In a servo motor's holding brake, this hub passes 2.1 Nm from a friction disc to the shaft. The shaft's seat is ground to 13.03 mm, ±0.004, and runs 7.3 mm back from a 17 mm shoulder, our datum. The disc sits from 2.8 to 7.3 mm behind it and must slide freely along the hub by 0.12 mm; its bore is 17.2 mm with eight slots, 3.6 mm wide, reaching 20.8 mm. It arrives from behind at assembly, out of sight and up to 0.5 mm off centre. A steel armature with a 14 mm bore starts 7.58 mm behind the datum and must not be touched. The brake runs dry. Build 30,000 a year.

Eight splines on a short ring are costly to cut and simple to press from powder, so the hub is sintered steel.

It is pressed onto the shaft without a key. With the bore sized to 13 H6, the least interference is 0.015 mm. That gives about 31 MPa, and 0.12 × 31 × π × 13² × 7 / 2 = 6.9 Nm before it slips, three times the need. The wall under the spline roots is 2 mm.

The splines are 3.4 mm wide and 20.6 mm over their tips, which leaves the disc 0.1 mm of play on every side. Each carries about 28 N.

A length of 7 mm ends 0.58 mm short of the armature. The last 0.6 mm is a lead-in: a 0.15 mm step, then a 30° taper, on tips and flanks alike. It makes the end 0.5 mm smaller all round, so a disc that comes in off centre finds its way. The upper punch forms it, so it needs no machining.

CAD program (build123d, mm):

```python
"""Brake hub."""

import math
from build123d import *

HUB_SEAT_D = 13
HUB_L = 7
SPLINES = 8
SPLINE_ROOT_D = 17
SPLINE_TIP_D = 20.6
SPLINE_W = 3.4
HUB_LEAD_L = 0.6
HUB_LEAD_ANGLE = 30
HUB_LEAD_LAND = 0.15


def drafted(outline, start, end, angle):
    """Prisms that narrow from z = start to z = end."""
    solids = []
    for face in outline.faces():
        with BuildPart() as prism:
            extrude(face, amount=abs(end - start), dir=(0, 0, 1))
            draft([f for f in prism.faces() if abs(f.normal_at().Z) < 0.5], Plane.XY, angle)
        solids += (prism.part if end > start else prism.part.mirror(Plane.XY)).translate((0, 0, start)).solids()
    return Part(solids)


def spline_outline(play=0.0):
    with BuildSketch() as outline:
        with PolarLocations(SPLINE_TIP_D / 4, SPLINES):
            RectangleRounded(SPLINE_TIP_D / 2 + 2 * play, SPLINE_W + 2 * play, 0.6 + play)
        Circle(SPLINE_ROOT_D / 2 + play)
        fillet([v for v in outline.vertices() if abs(math.hypot(v.X, v.Y) - SPLINE_ROOT_D / 2 - play) < 0.01], 0.6 - play)
    return outline.sketch


def hub_lead_in():
    """On tips and flanks, at the end that enters the disc."""
    return drafted(spline_outline(-HUB_LEAD_LAND), HUB_L - HUB_LEAD_L, HUB_L, HUB_LEAD_ANGLE)


with BuildPart() as hub:
    extrude(spline_outline(), amount=HUB_L - HUB_LEAD_L)
    add(hub_lead_in())
    Hole(HUB_SEAT_D / 2)

result = hub.part
```
